- Roof of an outdoor, wall-hung steel electrical cabinet; it keeps rain out of the open top and off the upper edges of the front covers.
- Datum: back left corner of the cabinet's top edge.
- The cabinet is 566 mm wide. Its back and side walls end level with the datum.
- Two front covers stand with their faces 207 and 208.6 mm in front of the back. Both end 7 mm below the datum and are pushed up into place from below.
- The building's wall is 5 mm behind the cabinet.
- Neighbouring cabinets, each with the same roof, stand 4 mm from the side walls.
- It is fixed for good before the cabinet is painted. It carries only rain and handling.
- 2,000 a year.

The roof has to overhang every side, yet two of them must fit in a 4 mm gap. Sheet of 1.5 mm does that: each skirt lies outside the cabinet's wall and adds only its own thickness, so 1 mm stays free between neighbours.

It is galvanised steel, laser cut and folded on the brake, which needs no tooling of its own for one plain shape. It is coated with the welded cabinet.

The top measures 569 x 214.5 mm, with an 18 mm skirt on all four sides. The front skirt's inner face is 211.5 mm from the back, so it clears the outer cover by 2.9 mm and the covers can slide up behind it. It laps their top edges by 8 mm. The skirts close the corners but for slits of 0.2 mm and small reliefs for the bends. The top's inner face stands 1.5 mm above the cabinet's edge, which keeps that edge out of the bends.

The model, in FreeCAD:

```python
"""Rain cap. Origin on its top, 3 above the datum at the cabinet's back left corner; Z is up, and the front is at -Y."""

import math

import FreeCAD as App
import Part
from FreeCAD import Vector

T = 1.5  # sheet, and the inside radius of its bends
BEND = 2 * T  # what such a bend takes of each outer face
WIDTH = 566
CAP_D, CAP_SKIRT = 213, 18


def bent(low, high):
    """Section of a bent sheet in X and Z: the top from low to high over all, with a skirt down at each end."""
    a, b = low + BEND, high - BEND  # centres of the bends

    def line(r):
        k = r * math.sqrt(0.5)
        p = [Vector(x, 0, z) for x, z in (
            (a - r, -CAP_SKIRT), (a - r, -BEND), (a - k, k - BEND), (a, r - BEND),
            (b, r - BEND), (b + k, k - BEND), (b + r, -BEND), (b + r, -CAP_SKIRT),
        )]
        return [
            Part.LineSegment(p[0], p[1]),
            Part.Arc(p[1], p[2], p[3]),
            Part.LineSegment(p[3], p[4]),
            Part.Arc(p[4], p[5], p[6]),
            Part.LineSegment(p[6], p[7]),
        ]

    near, far = line(BEND), line(T)
    curves = near + [Part.LineSegment(near[-1].EndPoint, far[-1].EndPoint)]
    curves += far[::-1] + [Part.LineSegment(far[0].StartPoint, near[0].StartPoint)]
    return Part.Face(Part.Wire([c.toShape() for c in curves]))


def fold_upright(low, high, y0, y1):
    """Sheet with its bends along Y; the line is in X and Z."""
    section = bent(low, high).translated(Vector(0, y0, 0))
    return section.extrude(Vector(0, y1 - y0, 0))


def fold_across(low, high, x0, x1):
    """Sheet with its bends along X; the line is in Y and Z."""
    section = bent(low, high).rotated(Vector(0, 0, 0), Vector(0, 0, 1), 90).translated(Vector(x0, 0, 0))
    return section.extrude(Vector(x1 - x0, 0, 0))


def block(xs, ys, zs):
    return Part.makeBox(xs[1] - xs[0], ys[1] - ys[0], zs[1] - zs[0], Vector(xs[0], ys[0], zs[0]))


cap = fold_upright(-T, WIDTH + T, BEND - CAP_D, T - BEND)
parts = [fold_across(-CAP_D, T, T, WIDTH - T)]
# The skirts run on to close the corners
for y in (-CAP_D, 0):
    parts.append(block((-T, WIDTH + T), (y, y + T), (-CAP_SKIRT, -BEND)))
for x in (-T, WIDTH):
    parts.append(block((x, x + T), (T + 0.2 - CAP_D, -0.2), (-CAP_SKIRT, -BEND)))

result = cap.multiFuse(parts).removeSplitter()
Part.show(result)
```
